In an RF power combiner, ferrite ring cores stand in two rows of four on a circuit board, and their weight must not hang on their soldered windings; one support on each side cradles a row. The rings are 46 mm in outside diameter and 22 mm long, spaced 30 mm apart on a common axis 25.5 mm above the board. Measured sideways from the vertical plane through that axis, the windings under the rings reach 5 mm and earthed screw heads begin at 27.5 mm. A row weighs about 0.54 kg, the windings carry 190 V at 13.56 MHz, fans blow air over the cores, and 2,400 supports are needed a year.

Everything this support does happens in one cross-section, so I saw it from a pultruded glass-fibre profile. At 112 mm each, 2,400 pieces use about 270 m a year. The material insulates, which matters 2 mm from windings at 190 V.

The length covers four rings: three pitches of 30 mm plus one ring of 22 mm. The foot lies between 7 and 21 mm from the centre plane, which leaves 2 mm to the windings and 6.5 mm to the screw heads, and gives a 14 mm wide face to glue to the board.

The seat is an arc of 23.05 mm radius about the rings' axis, so a 23 mm ring has 0.05 mm for adhesive. Sintered ferrite varies by about 2%, though, or 0.9 mm in diameter: a large ring bears on the seat's outer edge and a small one on its inner edge, with gaps of up to about 0.2 mm elsewhere, so the adhesive must be a gap-filling epoxy. The seat lies under each ring from about 18° to 51° off the bottom, so a pair carries the weight and also stops the rings from rolling sideways. The section is 11 mm high at its outer edge. Turned end for end, the same piece serves the other side.

CAD program (FreeCAD, mm):

```python
"""Core saddle. Y points up from the board, X sideways from the rings' centre plane; Z runs along their axis."""

import FreeCAD as App
import Part
from FreeCAD import Vector

MODULE_PITCH = 60
TOROID = (46, 22, 22)
PRIMARY_BUILD = 2.5
ROD_Z = PRIMARY_BUILD + TOROID[0] / 2
SADDLE_X, SADDLE_H, SADDLE_L, SADDLE_R = (7, 21), 11, 1.5 * MODULE_PITCH + TOROID[2], TOROID[0] / 2 + 0.05


def make_core_saddle():
    saddle = Part.makeBox(SADDLE_X[1] - SADDLE_X[0], SADDLE_H, SADDLE_L, Vector(SADDLE_X[0], 0, -SADDLE_L / 2))
    core = Part.makeCylinder(SADDLE_R, SADDLE_L, Vector(0, ROD_Z, -SADDLE_L / 2))
    return saddle.cut(core)


result = make_core_saddle()
Part.show(result)
```
